A cook's wet hand squeezes the lower handle of a garlic press with up to 225 N, centred 125 mm from the hinge, and its covering must neither slip nor let juice in behind it. Measured from the hinge centre (x along the lever, y up), it covers a chrome-plated bar that leaves a metal shoulder at (59.5, −1), turned 24° from square. The bar is 15 mm wide and 9 mm deep there, and 10 by 6 mm at x = 142, where its middle has dropped to y = −14. It ends near x = 156 in a notch 1.6 mm wide, and has slots about 3.5 mm wide sunk into both sides, down to a 1.6 mm web. The upper handle's near face stays above y = 8 from x = 76 to 120 and falls to y = 4 at the tip; 100,000 coverings are needed a year.

The covering has to hold on smooth plating without a gap, so it is moulded straight onto the bar, in a food-grade thermoplastic rubber. This rubber does not stick to chrome by itself. It flows into the side slots and locks there, and it ends on the metal shoulder, where the mould shuts.

The rubber is only 1 mm thick over the bar's faces at the mouth, where the metal must be stout. Toward the tip it thickens to about 2.5 mm on the faces and 5 mm on the sides. The grip widens from about 17 mm near the mouth to over 20 mm at the tip, which helps to keep a wet hand from sliding off. The tip's edges have a 2 mm radius.

During moulding the melt pushes on a bar held only at its shoulder. A blade of the mould therefore sits in the end notch and steadies it. It leaves a small dimple in the tip, 4 mm across where it meets the bar.

The slots hold the rubber but do not seal it. On untreated chrome, juice would creep between rubber and metal at the shoulder, and at the tip through the dimple, which is open down to the bar. So before moulding, the plated bar is degreased and coated from the shoulder to its end, notch included, with a food-safe bonding primer made for this rubber on chrome. The rubber then bonds to the shoulder and to the bar all round the dimple, and juice in the dimple gets no further than its floor. The metal ahead of the shoulder is masked, as primer would show there. This adds a coating and drying step for each of the 100,000 bars a year.

The model, in CadQuery:

```python
"""Chamber grip."""

from math import cos, radians, sin, tan
import cadquery as cq

LENGTH = 165
HALF = 12  # half the width of the head
DRAFT = 1  # degrees, on cores and slides
CROWN, BACK_CROWN = 0.4, 0.8  # inner and outer faces fall away so far at each side, which gives them draft
HEAD = [
    (-6, 10.8, -73, 2),
    (0, 11.2, -65, 2),
    (6, 11.6, -57, 2),
    (12, 11.9, -49, 2),
    (18, 12, -41, 2),
    (24, 12, -33, 2),
    (30, 12, -25.2, 2.2),
    (36, 11.7, -17.9, 3.5),
    (42, 11, -12.4, 5),
    (48, 9.9, -9, 5.8),
    (54, 8.9, -7.2, 6),
    (60, 8.4, -6.6, 6),
    (66, 8.3, -6.7, 6),
]
CHAMBER_GRIP = dict(
    rows=[(54, 4, -7.1, 8.7, 6, 1), (76, 2.9, -7.8, 8.4, 6, 1), (98, 0.6, -10.3, 8.6, 6, 1.2),
          (120, -2.8, -13.8, 9.2, 5.5, 1.6), (142, -8.4, -19.4, 9.9, 5, 2.2), (164, -15.8, -27, 10.4, 4.5, 3)],
    mouth=((59.5, -1), 24, 60), tip=((160.3, -17), -38, 28),
    first=0.076, notch=(153.4, -18.2), gate=156)
TIP_EDGE_R = 2
TANG = [(1, 1.1, 4.2), (1, 1.1, 4.2), (1.2, 2.4, 2.6), (1.9, 3.8, 1.2), (2.4, 4.8, 0.8), (2.6, 5.4, 0.8)]
TANG_POCKETS, TANG_RIB = [(0.38, 3.6), (0.63, 3.6), (0.86, 3.2)], 0.05  # end along the tang, and width; and from one to the next
TANG_POCKET_R, TANG_WEB, TIP_WALL = 0.6, 1.6, 2.5
ROOT_R = 0.5  # between the tang and its shoulder
NOTCH_W, BLADE = 1.6, (2, 4)  # a blade of the grip's mould steadies the tang in a notch, and leaves a dimple in the tip


def section(x, inner, outer, half, outer_r, inner_r):
    """A D-shaped section across a lever, with both faces crowned."""
    fall = min(1, (inner - outer) / 8)
    a, b = inner - CROWN * half / HALF, outer + BACK_CROWN * fall
    wire = (
        cq.Workplane("YZ", origin=(x, 0, 0))
        .moveTo(a, -half)
        .threePointArc((inner, 0), (a, half))
        .lineTo(b, half)
        .threePointArc((outer, 0), (b, -half))
        .close()
        .val()
    )
    face = cq.Face.makeFromWires(wire)
    face = face.fillet2D(outer_r, sorted(face.Vertices(), key=lambda v: v.Y)[:2])
    face = face.fillet2D(inner_r, sorted(face.Vertices(), key=lambda v: v.Y)[-2:])
    return face.outerWire()


def bar(rows):
    return cq.Workplane(obj=cq.Solid.makeLoft([section(*row) for row in rows]))


def ahead_of(at, slant, bow, wall=0):
    """All that lies on the nose's side of a grip's mouth or tip."""
    way = cq.Vector(cos(radians(slant)), sin(radians(slant)), 0)
    plane = cq.Plane(cq.Vector(*at) - way * (LENGTH + wall), way, cq.Vector(-way.y, way.x, 0))
    return cq.Workplane(plane).slot2D(2 * LENGTH, 2 * bow).extrude(LENGTH, both=True)


def rounded(width, height, radius):
    return cq.Sketch().rect(width, height).vertices().fillet(radius)


def tang_pocket(arc, width):
    """A pocket of that width along an arc, which widens from its rounded floor."""
    path = cq.Wire.assembleEdges([arc])
    floor = path.offset2D(width / 2)[0]
    rim = path.offset2D(width / 2 + HALF * tan(radians(2 * DRAFT)))[0]
    solid = cq.Solid.makeLoft(
        [
            floor.moved(cq.Location((0, 0, TANG_WEB / 2))),
            rim.moved(cq.Location((0, 0, TANG_WEB / 2 + HALF))),
        ],
        True,
    )
    return solid.fillet(TANG_POCKET_R, cq.Workplane(obj=solid).edges("<Z").vals())


def blade(grip):
    """The room of the mould's blade, whose end fills the tang's notch and holds the tang against the melt."""
    x, y = grip["notch"]
    return (
        cq.Workplane("YZ", origin=(x - ROOT_R, y, 0))
        .placeSketch(rounded(*BLADE, 0.3))
        .extrude(25, taper=-2 * DRAFT)
    )


def with_tang(head, grip):
    """A head with the ribbed beam that runs on inside its grip; the rubber keys into its pockets"""
    rows = []
    for (x, inner, outer, half, *_), (skin, side, radius) in zip(grip["rows"], TANG):
        rows.append((x, inner - skin, outer + skin, half - side, radius, 0.6))
    spine = cq.Edge.makeSpline([cq.Vector(x, inner + 0.48 * (outer - inner), 0) for x, inner, outer, *_ in rows])

    x, y = grip["notch"]
    pockets = (
        cq.Workplane("XY", origin=(x + HALF / 2, y, 0))
        .placeSketch(rounded(HALF, NOTCH_W, ROOT_R))
        .extrude(HALF, taper=-DRAFT)
    )
    start = grip["first"]
    for end, width in TANG_POCKETS:
        arc = cq.Edge.makeThreePointArc(*[spine.positionAt(t) for t in (start, (start + end) / 2, end)])
        pockets = pockets.union(cq.Workplane(obj=tang_pocket(arc, width)), clean=False)
        start = end + TANG_RIB
    pockets = pockets.union(pockets.mirror("XY"), clean=False)

    beyond_gate = cq.Workplane("YZ", origin=(grip["gate"], 0, 0)).rect(LENGTH, LENGTH).extrude(LENGTH)
    lever = (
        bar(rows)
        .intersect(ahead_of(*grip["tip"], TIP_WALL))
        .cut(beyond_gate)
        .union(head)
    )
    shoulder = lever.faces("%CYLINDER").faces("<X").val()
    lever = lever.newObject(shoulder.innerWires()[0].Edges()).fillet(ROOT_R)
    return lever.cut(pockets, clean=False)


def chamber_head():
    """A rough blank for the chamber lever's head, which here only gives the shoulder on which the grip ends."""
    blank = bar([(x, 10, belly, half, r, 1) for x, half, belly, r in HEAD])
    return blank.intersect(ahead_of(*CHAMBER_GRIP["mouth"]))


def grip_skin(grip):
    """The outside of a grip, from its slanted mouth to its rounded tip."""
    return (
        bar(grip["rows"])
        .intersect(ahead_of(*grip["tip"]))
        .faces(">X").edges().fillet(TIP_EDGE_R)
        .cut(ahead_of(*grip["mouth"]))
    )


def moulded_on(lever, grip):
    """The plated bar is primed from its shoulder to its end first, so that the rubber bonds and keeps juice out."""
    return grip_skin(grip).cut(lever, clean=False).cut(blade(grip), clean=False)


result = moulded_on(with_tang(chamber_head(), CHAMBER_GRIP), CHAMBER_GRIP)
```
